Please design the bracket that carries the free end of a robot's roller brush. One per robot, 200 a year.

Datum: the brush's axis, and the plane of the beam's end face.

- The beam end is 30 x 70, centred 94.7 behind the axis and 10 above it. It has two M8 threads, 29 above the axis and 9 below.
- The brush runs in a sealed 6002 bearing, 15 x 32 x 9, whose inner face lies in the datum plane. This bearing alone fixes the brush lengthways.
- A circlip, 18 across, holds the bearing on the shaft from outside, 9 from the plane. The shaft goes on to 30.
- The glass is 50 below the axis, and 45 when the brush is set low.

Forces on the bearing: 34 N fore and aft, 20 N up. Crews take the bracket off to change bristles, and the bearing should come away with it. Spray, grit and knocks.

The forces are small: 20 N at 95 mm and 34 N at 10 mm make 2.2 N m at most on the two screws. The bearing sets the thickness. Its 9 mm seat and a 3 mm lip behind it need 12 mm, so the arm is an 8 mm plate with a 44 mm boss standing 4 out on the far side.

The seat opens towards the brush and is bored to an N7 press fit, 0.02 under 32 in mid-band. At its loosest, though, N7 leaves the bearing 0.003 of play, and an arm 40 degrees warmer in the sun opens by some 0.015 more than the steel ring. The bearing must therefore also be bonded in with retaining compound, kept off its seals. It then holds the brush lengthways and stays in the arm when it is drawn off. The lip's 26 bore leaves room to fit and remove the 18 mm circlip from outside.

The outline covers the beam's end at the rear and narrows to a round nose of R28. That leaves 12 mm of plate round the bearing and 17 to the glass at the lowest setting. Two 9 mm holes take the M8 screws.

It is milled from 6061-T6 plate, since the bore needs a machine tool anyway.

CAD program (FreeCAD, mm):

```python
"""End arm. The z axis is the brush's axis and runs towards the brush; x is forward and y up.
The plate's outer face is at z = 0, and the beam's end face, the brief's datum plane, at z = 8."""

import math
import FreeCAD as App
import Part
from FreeCAD import Vector

SIDES = (1, -1)  # the upper and the lower screw
CLEAR = {3: 3.4, 4: 4.5, 5: 5.5, 6: 6.6, 8: 9}
BEARING = {"608": (8, 12.5, 22, 7), "6002": (15, 20.4, 32, 9), "6802": (15, 17.9, 24, 5), "6803": (17, 19.9, 26, 5), "6805": (25, 28.8, 37, 7)}  # bore, inner ring, outside, width
HOUSING_GRIP = 0.02
DECK = 95
TUBE_W = 30
TUBE_H = 70
TUBE_Z = DECK - TUBE_H / 2
BEAM_X = 330
BEAM_REAR = BEAM_X - TUBE_W / 2
ARM_T, ARM_BOSS_D, ARM_BOSS, ARM_LIP_D, ARM_NOSE_R, ARM_KNEE, ARM_SCREW_DZ = 8, 44, 4, 26, 28, 350, 19
BRUSH_FLOAT = 1.5  # only for the bearing at the brush's driven end, which slides in its seat; it has no effect on this arm
CHAIN_PITCH = 9.525
CHAIN_SPAN = 15
MOTOR_X, MOTOR_Z, BRUSH_Z = 282, 57, 50
CHAIN_SLOPE = math.degrees(math.asin((MOTOR_Z - BRUSH_Z) / (CHAIN_SPAN * CHAIN_PITCH)))
BRUSH_X = MOTOR_X + CHAIN_SPAN * CHAIN_PITCH * math.cos(math.radians(CHAIN_SLOPE))


def round_step(d, z0, z1):
    return Part.makeCylinder(d / 2, z1 - z0, Vector(0, 0, z0))


def rims(part, *places):
    """The circles about the z axis, each given as (diameter, z)."""
    return [e for e in part.Edges if isinstance(e.Curve, Part.Circle) for d, z in places
            if abs(2 * e.Curve.Radius - d) < 1e-3 and (e.Curve.Center - Vector(0, 0, z)).Length < 1e-3]


def tangent(point, centre, r, side):
    """Where the line from point touches the circle, above it (1) or below it (-1)."""
    way = point - centre
    turn = App.Rotation(Vector(0, 0, 1), -side * math.degrees(math.acos(r / way.Length)))
    return centre + turn.multVec(way) * (r / way.Length)


def nosed_outline(rear, top, knee, bottom, r):
    """In side view, about the brush: a square rear, a knee in the top and a round nose."""
    knee, heel = Vector(knee - BRUSH_X, top - BRUSH_Z, 0), Vector(rear - BRUSH_X, bottom - BRUSH_Z, 0)
    upper, lower = tangent(knee, Vector(0, 0, 0), r, 1), tangent(heel, Vector(0, 0, 0), r, -1)
    sides = Part.makePolygon([upper, knee, Vector(heel.x, knee.y, 0), heel, lower])
    nose = Part.Arc(lower, Vector(r, 0, 0), upper).toShape()
    return Part.Face(Part.Wire(sides.Edges + [nose]))


def arm_screw_holes():
    return [Part.makeCylinder(CLEAR[8] / 2, ARM_T, Vector(BEAM_X - BRUSH_X, TUBE_Z + k * ARM_SCREW_DZ - BRUSH_Z, 0)) for k in SIDES]


def bearing_boss(part, way):
    """The brush bearing's seat, open to the brush; the plate's outer face looks along way."""
    *_, seat, width = BEARING["6002"]
    face = 0 if way > 0 else ARM_T
    seat -= HOUSING_GRIP if way < 0 else 0  # the end arm's bearing locates the brush, and stays in when the arm is drawn off
    width += BRUSH_FLOAT if way > 0 else 0
    part = part.fuse(round_step(ARM_BOSS_D, *sorted((face, face + way * (ARM_T + ARM_BOSS))))).removeSplitter()
    part = part.cut(round_step(ARM_LIP_D, -ARM_BOSS, ARM_T + ARM_BOSS))
    part = part.cut(round_step(seat, *sorted((face, face + way * width))))
    return part.makeChamfer(0.5, rims(part, (seat, face)))


def arm_outline():
    return nosed_outline(BEAM_REAR, DECK, ARM_KNEE, DECK - TUBE_H, ARM_NOSE_R)


arm = arm_outline().extrude(Vector(0, 0, ARM_T))
arm = bearing_boss(arm, -1)
arm = arm.cut(arm_screw_holes())

result = arm
Part.show(result)
```
